The head of a driverless truck is a sheet-steel box 1.7 m above the floor, full of antenna and lamp leads. Fitters reach them from below through an opening of 212 × 87 mm with 8 mm corners. We need its cover, 90 a year.

From the opening's centre, M5 nuts are set in the box's floor at ±118 mm lengthwise and ±55.5 mm across. The cover also carries a signal lamp that shines downward, 81 mm lengthwise and 5.5 mm across from the centre. The lamp has a 22 mm threaded barrel, a collar 32 mm wide, and a nut 27 mm across flats that must pass inside the opening. It weighs 35 g. Beyond that there is no load. The cover must come off with the lamp still on it. The air is damp.

With no load but a 35 g lamp, a flat plate does the job. I use 3 mm S235, laser-cut and powder coated to match the head; it stays flat between its four screws without a folded rim.

The plate measures 260 × 135 mm with 8 mm corners. It overlaps the opening by 24 mm all round, and the screw holes lie in the middle of that band, 12 mm from each edge. They are 5.5 mm wide, which takes up the small errors of four set nuts.

The lamp's hole is 22.3 mm. Its centre lies 25 mm from the opening's end, and the nut's corners reach under 16 mm, so lamp and nut pass through as the hatch comes down. One laser cut makes the outline and every hole, with no bending or welding.

The part in FreeCAD (millimetres):

```python
"""Head hatch. The opening's centre lies at x = 170, y = -117.5, with its length along x. The underside is on z = 0."""

import FreeCAD as App
import Part
from FreeCAD import Vector

WALL = 3
PANEL_HOLE = 22.3  # IEC 60947-5-1 push button hole
LAMP_AT = (251, -112)
HATCHES, HATCH_RIM = [(40, 300, -185, -50), (40, 170, 10, 190)], 12
HATCH_SCREWS = [[(x, y) for x in (x0 + HATCH_RIM, x1 - HATCH_RIM) for y in (y0 + HATCH_RIM, y1 - HATCH_RIM)] for x0, x1, y0, y1 in HATCHES]


def block(x0, x1, y0, y1, z0, z1, radius):
    box = Part.makeBox(x1 - x0, y1 - y0, z1 - z0, Vector(x0, y0, z0))
    upright = [e for e in box.Edges if e.BoundBox.ZLength > (z1 - z0) / 2]
    return box.makeFillet(radius, upright)


def holes(diameter, spots, depth):
    return [Part.makeCylinder(diameter / 2, depth, Vector(x, y, 0)) for x, y in spots]


hatch = block(*HATCHES[0], 0, WALL, 8)
hatch = hatch.cut(holes(5.5, HATCH_SCREWS[0], WALL))
hatch = hatch.cut(holes(PANEL_HOLE, [LAMP_AT], WALL))

result = hatch
Part.show(result)
```
